Across the nose of a tracked machine, something must tie the two chassis rails and hold the covers and the front edge of the equipment deck. It has to come off with spanners, because the travel gearbox slides out past it.

Datum: machine centre, ground, rear face of the front covers. Rails: tops 310 high, 13.5 mm holes at ±168, 22 behind the datum face. Deck: underside 370 high, M8 screws at 330 and 500 right, 22 behind. Cover screws, M6, 340 high, at 520, 345 and 260 left and 115 and 490 right. Mudguard, M8 from below, 270 left, 22 behind. Three M8 cable clips on top, at 320 and 100 left and 120 right, 30 behind.

Side covers leave 558 left to 531 right. A belt on a pulley, 117 radius overall, turns 142 behind and 440 high, about 420 left. The deck puts up to 900 N on it, 425 right. Outdoor use; 200 a year.

A channel suits this: its web faces the covers, and its two flanges meet rails and deck. The gap between them sets the 60 mm height. I use 60 × 40 × 5 in S235, sawn to 1,087 mm, which leaves 1 mm at each side cover.

The 40 mm flanges give room for screws 22 and 30 mm back. Their rear edge passes the belt by about 7 mm, so a deeper channel would soon rub.

The deck load acts 257 mm outside the right rail: 900 N × 257 mm / 9,000 mm³ = 26 MPa at the rail bolt's hole. Stiffness is ample, and the open back lets a spanner reach every loose nut. The mudguard goes on last, from below and with the covers in place, so its M8 nut is welded over its hole, inside the lower flange.

All holes are drilled in a jig: 13.5 mm for the two rail bolts, 9 mm for deck, clips and mudguard. The web has five 8.7 mm holes for pressed-in M6 nuts, so the covers can be screwed on from outside with nobody holding a nut behind.

CAD program (build123d, mm):

```python
"""Front bar. Channel 60 x 40 x 5 along x, lying on its back; +y is up.

x = 0 is the machine's centre, y = 0 lies 340 above the ground, and z runs rearward from the rear face of the front covers.
"""

from math import acos, sin, tan
from build123d import *

SIDES = (-1, 1)  # left, right
CLEAR = {3: 3.4, 4: 4.5, 6: 7, 8: 9, 10: 11, 12: 13.5, 16: 17.5}  # clearance holes
CLINCH_HOLE = 8.7
RAIL_BOLT_X = 168
BAR_H = 60
BAR_W = 40
BAR_T = 5
REAR_Y = 130
FRONT_Y = 1412
BONNET_X1 = 533
BOX_X = -560
FRONT_BAR_X = (BOX_X + 3, BONNET_X1 - 3)
NOSE_SCREW_XS = (-520, -345, -260, 115, 490)
DECK_SCREWS = [(330, REAR_Y + 22), (380, REAR_Y + 22), (330, FRONT_Y - 22), (500, FRONT_Y - 22)]
MUDGUARD_SCREWS = [(-270, y) for y in (60, 340, 1162, FRONT_Y - 22)]  # only the last one goes into this bar
LOOM_Y = FRONT_Y - 11
CLIP_REACH = 19
BAR_CLIPS = [(x, LOOM_Y - CLIP_REACH) for x in (-320, -100, 120)]


def closed(edges):
    face = Face(Wire(edges))
    return face if face.normal_at().Z > 0 else -face


def chained(stations):
    """Edges round a loop of stations, each a sharp point or the three points of an arc."""
    edges = []
    for here, following in zip(stations, stations[1:] + stations[:1]):
        if len(here) == 3:
            edges.append(Edge.make_three_point_arc(*here))
        if (Vector(here[-1]) - Vector(following[0])).length > 1e-6:
            edges.append(Edge.make_line(here[-1], following[0]))
    return edges


def outline(*corners):
    """A polygon of corners (u, v) or (u, v, radius)."""
    stations = []
    for k, corner in enumerate(corners):
        here = Vector(*corner[:2])
        if len(corner) == 2 or not corner[2]:
            stations.append([here])
            continue
        back, ahead = ((Vector(*corners[n % len(corners)][:2]) - here).normalized() for n in (k - 1, k + 1))
        half, radius = acos(back.dot(ahead)) / 2, corner[2]
        crown = (back + ahead).normalized() * (radius / sin(half) - radius)
        stations.append([here + back * radius / tan(half), here + crown, here + ahead * radius / tan(half)])
    return closed(chained(stations))


def rectangle(u0, u1, v0, v1, radius=0):
    return outline((u0, v0, radius), (u1, v0, radius), (u1, v1, radius), (u0, v1, radius))


def disc(diameter, at=(0, 0)):
    return Pos(*at) * Face(Wire.make_circle(diameter / 2))


def channel_section(back, leg, wall):
    return rectangle(-back / 2, back / 2, 0, leg) - rectangle(wall - back / 2, back / 2 - wall, wall, leg + 1)


def bosses(diameter, points, start, end, plane=Plane.XY, mode=Mode.ADD):
    extrude([plane.offset(start) * disc(diameter, at) for at in points], end - start, mode=mode)


def holes(diameter, points, start, end, plane=Plane.XY):
    bosses(diameter, points, start, end, plane, Mode.SUBTRACT)


with BuildPart() as piece:
    extrude(Plane.YZ.offset(FRONT_BAR_X[0]) * channel_section(BAR_H, BAR_W, BAR_T), FRONT_BAR_X[1] - FRONT_BAR_X[0])
    holes(CLEAR[8], [(x, FRONT_Y - y) for x, y in DECK_SCREWS[2:] + BAR_CLIPS], -BAR_H / 2, 0, Plane.XZ)
    holes(CLEAR[12], [(side * RAIL_BOLT_X, 22) for side in SIDES], 0, BAR_H / 2, Plane.XZ)
    holes(CLEAR[8], [(x, FRONT_Y - y) for x, y in MUDGUARD_SCREWS[3:]], 0, BAR_H / 2, Plane.XZ)
    holes(CLINCH_HOLE, [(x, 0) for x in NOSE_SCREW_XS], 0, BAR_T)

result = piece.part
```
